- Four of these carry a drone's plastic spray tank from below, one on each M8 hanging rod.
- Datum: the tank's seat, on the rod's axis.
- From above, a sleeve of 12 mm outside and 9 mm bore stands on the part. The rod is drawn tight against it, so the tank itself is not squeezed.
- The tank's seat is flat only beyond a radius of 10.7 mm. It lies in a pocket 32 mm wide, whose mouth is 27 mm below the seat.
- The rod runs on to 114 mm below the seat. An M8 lock nut is tightened against the part's lower end.
- It must be held with a spanner from under the tank.
- 372 N down in the hardest climb; vibration, spray liquid.
- 480 a year.

The seat is out of a spanner's reach, so the nut is a flange on a long barrel. It is turned from 6061 bar and tapped from the flange end, and a mill cuts the flats.

The flange is 26 mm across and 3 mm thick. It clears the 32 mm pocket and bears on the tank from radius 10.7 to 13. That is about 175 mm², or 2.1 MPa at 372 N, which HDPE stands. The sleeve lands on the solid middle of the same face.

The barrel is 13 mm in diameter, and the nut is 63 mm long overall. Two flats, 11 mm across and 12 mm long, lie at its lower end, from 24 to 36 mm below the pocket's mouth, where a spanner fits. Only the top 20 mm is threaded, two and a half diameters. Below that the bore opens to 9 mm, which spares tapping the whole length. It saves no turns: the thread leads, so from the rod's end to the seat, 114 mm at 1.25 mm pitch, the nut takes about 91.

The model, in CadQuery:

```python
"""Tank nut."""

import cadquery as cq

ON_FLOOR = (True, True, False)
TANK_NUT_L = 63
TANK_NUT_OUT = [(6, -TANK_NUT_L), (6.5, 0.5 - TANK_NUT_L), (6.5, -3), (13, -3), (13, 0)]
TANK_NUT_THREAD = 20  # M8
TANK_NUT_IN = [(4.5, -TANK_NUT_L), (4.5, -TANK_NUT_THREAD), (4, -TANK_NUT_THREAD), (4, 0)]


def half_section(outside, inside=None):
    """The section to revolve about z; without an inside it is solid."""
    inside = inside or [(0, outside[0][1]), (0, outside[-1][1])]
    return cq.Workplane("XZ").polyline(outside + inside[::-1]).close()


TANK_NUT_FLATS = (11, 12)  # across, long

flats = (
    cq.Workplane("XY", origin=(0, 0, TANK_NUT_OUT[0][1]))
    .pushPoints([(s * (TANK_NUT_FLATS[0] / 2 + 2), 0) for s in (1, -1)])
    .box(4, 20, TANK_NUT_FLATS[1], centered=ON_FLOOR)
)
nut = half_section(TANK_NUT_OUT, TANK_NUT_IN).revolve(360, (0, 0), (0, 1)).cut(flats)

result = nut
```
